- Carries the push of a 20 mm air cylinder from piston to tool: 220 N out, up to 5.5 mm off the axis, and 185 N in, with a 0.45 kg tool at the tip; 4,000 a year.
- All distances are from the tool end.
- Tool: M6 x 1 tapped hole, 8 mm deep, locked by a nut 5.2 mm high. A spanner must hold the rod meanwhile.
- A plate with an 8 mm H7 hole clamps it from 20.5 to 28.5 mm.
- Behind that it slides 30 mm in an 8 mm bush and a nitrile lip seal whose free lip is 7.6 mm. It is fitted through both from the rear, tool end first.
- The piston seats at 75.5 mm. Its hole is 5.6 mm H7 for 3.5 mm, then M5 for 6 mm. A 4 x 1 O-ring must seal this joint.
- A bumper ring, 7.4 mm bore and 1 mm thick, is held just ahead of the piston.

The seal asks for a hard, smooth, round surface, and both ends are threaded. That suits a turned bar of stainless steel 303, ground to 7.96 mm, hard chromed to about 7.98 and polished.

Everything ahead of the running length has to pass the seal. The M6 thread is thinner than the free lip, a 30 degree taper from 5.6 mm opens it, and the 6 mm spanner flats run out in 30 degree ramps. These ramps end at 20.5 mm, so the plate grips a full round.

At the piston end a 7.4 mm neck, 1.1 wide, traps the bumper against the piston. A 5.59 mm pilot, 2 mm long, centres the piston, and the M5 thread pulls it onto the shoulder. Between them a 4 mm relief holds the O-ring and squeezes its 1 mm cord to 0.8. Stress peaks in the M6 thread's 4.6 mm relief: 220 x 5.5/9.6 + 220/16.6 = 139 MPa.

The part in FreeCAD (millimetres):

```python
"""Piston rod. Along z from the tool end."""

import math
import FreeCAD as App
import Part
from FreeCAD import Vector

STROKE = 30
SEAL_LEAD_ANGLE = 30  # ramps that a seal passes
FRONT_WALL = 15
ROD_D = 8
ROD_PLAY = 0.04  # the chrome takes up 0.02 of it, which gives 8 f7
ROD_OUT = 29.5  # tip to body, retracted
ROD_THREAD = 6  # M6 x 1 tool end
ROD_END = 14.5
ROD_TIP_CHAMFER = 0.7
ROD_RELIEF_D = 4.6
RELIEF_WIDTH = 1.5
ROD_TAPER_D = 5.6  # small end of the ramp that opens the rod seal
FLATS_ACROSS = 6
FLATS_LENGTH = 4.3  # then they run out at the seals' lead angle
STUD_THREAD = 5
STUD_CHAMFER = 0.5
STUD_RELIEF_D = 4  # seat of the piston gasket
PILOT_D = 5.6
PILOT_PLAY = 0.01
PILOT_LENGTH = 2
PISTON_LENGTH = 10  # over the hub
BUMPER_THICKNESS = 1
BUMPER_PROUD = 0.5  # above the recess that it lies in
NECK_D = 7.4  # of rod and hub, where a bumper sits
NECK_WIDTH = 1.1
SEAL_RAMP = math.tan(math.radians(SEAL_LEAD_ANGLE))
BUMPER_RECESS = BUMPER_THICKNESS - BUMPER_PROUD
PISTON_HOME_X = FRONT_WALL + BUMPER_PROUD + STROKE
PILOT_DEPTH = PILOT_LENGTH + RELIEF_WIDTH
ROD_SEAT = ROD_OUT + PISTON_HOME_X + BUMPER_RECESS  # tip to the shoulder that the piston bears on
ROD_LENGTH = ROD_OUT + PISTON_HOME_X + PISTON_LENGTH
ROD_TAPER_END = ROD_END + (ROD_D - ROD_PLAY - ROD_TAPER_D) / 2 / SEAL_RAMP
FLATS_END = ROD_END + FLATS_LENGTH


def polygon(points, y=0):
    """Face from (x, z) points, in the plane at y."""
    corners = [Vector(x, y, z) for x, z in points]
    return Part.Face(Part.makePolygon(corners + corners[:1]))


r, pilot = (ROD_D - ROD_PLAY) / 2, (PILOT_D - PILOT_PLAY) / 2
profile = polygon([
    (0, 0), (ROD_THREAD / 2 - ROD_TIP_CHAMFER, 0), (ROD_THREAD / 2, ROD_TIP_CHAMFER),
    (ROD_THREAD / 2, ROD_END - RELIEF_WIDTH), (ROD_RELIEF_D / 2, ROD_END - RELIEF_WIDTH), (ROD_RELIEF_D / 2, ROD_END),
    (ROD_TAPER_D / 2, ROD_END), (r, ROD_TAPER_END),
    (r, ROD_SEAT - NECK_WIDTH), (NECK_D / 2, ROD_SEAT - NECK_WIDTH), (NECK_D / 2, ROD_SEAT),
    (pilot, ROD_SEAT), (pilot, ROD_SEAT + PILOT_LENGTH),
    (STUD_RELIEF_D / 2, ROD_SEAT + PILOT_LENGTH), (STUD_RELIEF_D / 2, ROD_SEAT + PILOT_DEPTH),
    (STUD_THREAD / 2, ROD_SEAT + PILOT_DEPTH), (STUD_THREAD / 2, ROD_LENGTH - STUD_CHAMFER),
    (STUD_THREAD / 2 - STUD_CHAMFER, ROD_LENGTH), (0, ROD_LENGTH)])
rod = profile.revolve(Vector(0, 0, 0), Vector(0, 0, 1), 360)

# Spanner flats, with ramps that lift the rod seal's lip back onto the round
flat = polygon([
    (FLATS_ACROSS / 2, ROD_END), (ROD_D, ROD_END), (ROD_D, FLATS_END + (ROD_D - FLATS_ACROSS / 2) / SEAL_RAMP),
    (FLATS_ACROSS / 2, FLATS_END)], y=-ROD_D).extrude(Vector(0, 2 * ROD_D, 0))
rod = rod.cut(flat).cut(flat.mirror(Vector(0, 0, 0), Vector(1, 0, 0)))

result = rod
Part.show(result)
```
